Four 6 mm leads run through the hollow middle of a robot's wrist joint and twist by up to 200° each way, millions of times. They need a smooth lining that stands still with the inner housing. That iron housing has a 66 mm bore, 46 mm long, which ends at a flat face. The joint's bearing has an 80 mm bore and lies from 8 mm below that face to 14 mm above it; the leads must be guided past its upper edge. No load acts but the rubbing of the leads. 300 joints are built a year.

The lining only guides leads, so it can be light and soft: aluminium, turned from bar in one piece and anodised where it doesn't have to fit.

The lower part is 66.08 mm across and 40 mm long. It presses into the 66 mm bore with 0.08 mm of grip and needs no screw. A 74 mm collar stops it on the housing's face and leaves 3 mm all round to the bearing's bore.

The collar is 18 mm high, so it ends 4 mm above the bearing, and the leads never touch the ring's edge. The bore is 58 mm, which leaves a 4 mm wall in the pressed part and plenty of room for four leads to move.

Both ends of the bore have 1.5 mm chamfers, because that is where twisting leads would wear through. The same chamfer outside leads the sleeve into its seat.

The part in build123d (millimetres):

```python
"""Cable sleeve. The housing's flat face, on which the collar stands, is at z = 6."""

import math
from build123d import *

HERE = Location()
RIGHT = Rot(90, 0, 0)
LEAD_IN = 0.5


def stepped(start, outside, inside=(), edge=LEAD_IN):
    """Half section (r, z) of a turned piece. outside and inside list (diameter, up to z) from start; outer corners are chamfered."""
    def side(steps):
        return [p for (d, z), low in zip(steps, [start, *(s[1] for s in steps)]) for p in ((d / 2, low), (d / 2, z))]
    return chamfered(side(outside) + side(inside or [(0, outside[-1][1])])[::-1], edge)


def chamfered(points, edge=LEAD_IN):
    out = []
    for a, b, c in zip(points[-1:] + points[:-1], points, points[1:] + points[:1]):
        la, lc = math.dist(a, b), math.dist(b, c)
        turn = ((b[0] - a[0]) * (c[1] - b[1]) - (b[1] - a[1]) * (c[0] - b[0])) / (la * lc)
        if edge and b[0] > 0 and turn > 0.99 and min(la, lc) > 1.5 * edge:
            out += [tuple(b[i] + (p[i] - b[i]) * edge / run for i in (0, 1)) for p, run in ((a, la), (c, lc))]
        else:
            out.append(b)
    return out


SLEEVE_BORE = 66
SLEEVE = stepped(-34, [(SLEEVE_BORE + 0.08, 6), (74, 24)], [(58, 24)], 1.5)


def outline(points, radius=0):
    """A sketch of a polygon. A third number on a point, or radius for all, rounds the corner."""
    with BuildSketch() as sketch:
        with BuildLine():
            Polyline(*[p[:2] for p in points], close=True)
        make_face()
        for p in points:
            if r := p[2] if len(p) > 2 else radius:
                fillet(sketch.vertices().sort_by_distance(p[:2])[0], r)
    return sketch.sketch


def turned(points, at=HERE, mode=Mode.ADD):
    """Revolves the half section (r, z) about the z of at."""
    revolve(at * RIGHT * outline(points), Axis(at.position, at.z_axis.direction), mode=mode)


def cutter(points, at):
    return at * Solid.revolve(Face(Wire.make_polygon([(r, 0, z) for r, z in points])), 360, Axis.Z)


def drill(holes):
    """Drills, counterbores, reams and taps; a drilled hole ends in the drill's point."""
    for kinds in (("flat",), ("plain", "tap", "ream")):
        tools = []
        for h in (h for h in holes if h.kind in kinds):
            mouth = [(h.size / 2, 0), (h.size / 2, -h.length), (h.d / 2, -h.length)] if h.size else [(h.d / 2, 0)]
            tools.append(cutter([(0, 0), *mouth, (h.d / 2, -h.depth), (0, -h.depth - 0.3 * h.d * (h.kind != "flat"))], h.at))
        if tools:
            add(tools, mode=Mode.SUBTRACT)


profile = SLEEVE
holes = ()

with BuildPart() as part:
    turned(profile)
    drill(holes)

result = part.part
```
